This arm carries the left drive wheel of a serving robot and lets it follow the floor. Datum: wheel axis at the gearmotor's mounting face, x outward.

- Gearmotor, inboard: 60 mm square, 36 mm pilot, four M5 on a 70 mm circle.
- Wheel: 125 mm diameter, from x = 8 to 40, hollow inside a radius of 45 mm.
- Pivot: a 10 mm pin along x, 85 mm ahead at axle height, in bushes of 12 mm outside diameter with 1 mm flanges, between cheeks at x = −1.5 and 51.5.
- Spring: 20 mm outside, round a fixed 8 mm vertical bolt at x = 25, 85 mm behind. It presses down on the arm 4 mm above the axle.
- Chassis underside: 47.5 mm above the axle.
- Swing: 6° each way.
- Worst wheel load: 273 N upward.
- Damp floor; 300 a year.

Motor, pivot and spring lie on three sides of the wheel, and one folded sheet can reach them all. I laser-cut it from 4 mm S355, bend it, and zinc-plate it.

The cheek sits between gearhead and wheel. The motor screws' heads stand 5 mm proud and enter the wheel's hollow by 1 mm, clear of its rim. In front the sheet wraps round the pivot to a second ear, 50 mm wide overall, so the bushes stand far apart and resist tilting. Their seats are reamed in line after bending.

Behind, a 34 mm long flange forms the spring seat, 5.5 mm clear of the tyre. With the spring at twice the wheel's lever it takes 137 N: 137 × 23/91 mm³ = 35 N/mm² at its fold. Its 12 mm hole is set 0.7 mm rearward, since the seat moves forward as the arm swings.

Inside bend radii are 8 mm, two thicknesses, because S355 may crack in tighter folds.

CAD program (build123d, mm):

```python
"""Left swing arm. About the wheel's axis at the gearmotor's face: a cheek, folded round the pivot in front, with a seat for the spring behind."""

import math
from build123d import *

CLEAR = {3: 3.4, 4: 4.5, 5: 5.5, 6: 6.6, 8: 9}  # clearance holes, ISO 273 medium
MOTOR_X = 176
MOTOR_PCD = 70
MOTOR_PILOT = 36
ARM_SHEET, ARM_WIDTH, ARM_HALF, ARM_NOSE, ARM_EYE, FORK_EYE = 4, 50, 34, 23, 24, 16
ARM_FOLD_R = 2 * ARM_SHEET  # inside the swing arm's folds: S355 may crack in tighter ones
LEVER = 85
BUSH_D = 12
PIVOT_X = MOTOR_X + ARM_WIDTH / 2
SPRING_X = PIVOT_X
SEAT_WIDTH = 34
SEAT_HOLE = 12
SEAT_SHIFT = 0.7


def grid(dx, dy, x=0, y=0):
    """The four corners of a hole pattern about (x, y)."""
    return [(x + i * dx / 2, y + j * dy / 2) for i in (1, -1) for j in (1, -1)]


def facing(point, way, x_dir=None):
    """The place of a part whose own +z points along way."""
    return Plane(origin=point, z_dir=way, x_dir=x_dir).location


def across(y):
    """A sketch plane at y, with world x and z as its axes; it extrudes forward."""
    return Plane.XZ.offset(-y)


def outline(points, radius=0):
    """A polygon with rounded corners."""
    face = Face(Wire.make_polygon(points))
    return face.fillet_2d(radius, face.vertices()) if radius else face


def folded(points, t, r=None):
    """The section of a sheet bent along its middle line, with an inside radius of r, or of one thickness."""
    points, r = [Vector(p) for p in points], r or t
    lefts = [Vector(0, 0, t / 2).cross((b - a).normalized()) for a, b in zip(points, points[1:])]
    shifts = [lefts[0], *((a + b) / (1 + 4 * a.dot(b) / t ** 2) for a, b in zip(lefts, lefts[1:])), lefts[-1]]
    face = outline([p + s for p, s in zip(points, shifts)] + [p - s for p, s in zip(points, shifts)][::-1])
    for p, s, a, b in zip(points[1:], shifts[1:], lefts, lefts[1:]):
        inward = s * math.copysign(1, a.cross(b).Z)
        for corner, radius in ((p + inward, r), (p - inward, r + t)):
            face = face.fillet_2d(radius, [face.vertices().sort_by_distance(corner)[0]])
    return face


def holes(patterns):
    """The circles of hole patterns, given as diameter: places."""
    return [Pos(x, y) * Face(Wire.make_circle(d / 2)) for d, places in patterns.items() for x, y in places]


MOTOR_BOLTS = grid(*[MOTOR_PCD / math.sqrt(2)] * 2)

t, r, nose = ARM_SHEET, ARM_FOLD_R, -LEVER - ARM_NOSE
heel, tail = LEVER - SEAT_WIDTH / 2, LEVER + SEAT_WIDTH / 2
eye = [(-ARM_HALF, ARM_HALF), (ARM_EYE - LEVER, ARM_EYE), (-LEVER, ARM_EYE)]
with BuildPart() as part:
    with BuildSketch(Plane.YZ) as cheek:
        add(outline([(tail, -r), (heel, -r), (heel, -r - t), (heel - 2 * t, -r - t), (ARM_HALF, ARM_HALF), *eye,
                     *((y, -z) for y, z in eye[::-1]), (heel, -ARM_HALF), (tail, -ARM_EYE + t)]))
        fillet(cheek.vertices().filter_by(lambda v: v.X > -LEVER and v.Y != -r), 3)
        add(holes({MOTOR_PILOT + 0.3: [(0, 0)], CLEAR[5]: MOTOR_BOLTS}), mode=Mode.SUBTRACT)
    extrude(amount=t)
    with BuildSketch():
        add(folded([(t / 2, -LEVER), (t / 2, nose + t / 2), (ARM_WIDTH - t / 2, nose + t / 2), (ARM_WIDTH - t / 2, FORK_EYE - 2 - LEVER)], t, r))
    extrude(amount=ARM_EYE, both=True)
    with BuildSketch(across(tail)):
        add(folded([(t / 2, -r - t), (t / 2, t / 2), (SPRING_X - MOTOR_X + SEAT_WIDTH / 2, t / 2)], t, r))
    extrude(amount=SEAT_WIDTH)
    with Locations((SPRING_X - MOTOR_X, LEVER + SEAT_SHIFT, t)):
        Hole(SEAT_HOLE / 2, t)
    with Locations(facing((ARM_WIDTH, -LEVER, 0), (1, 0, 0))):
        Hole(BUSH_D / 2, ARM_WIDTH)

result = part.part
```
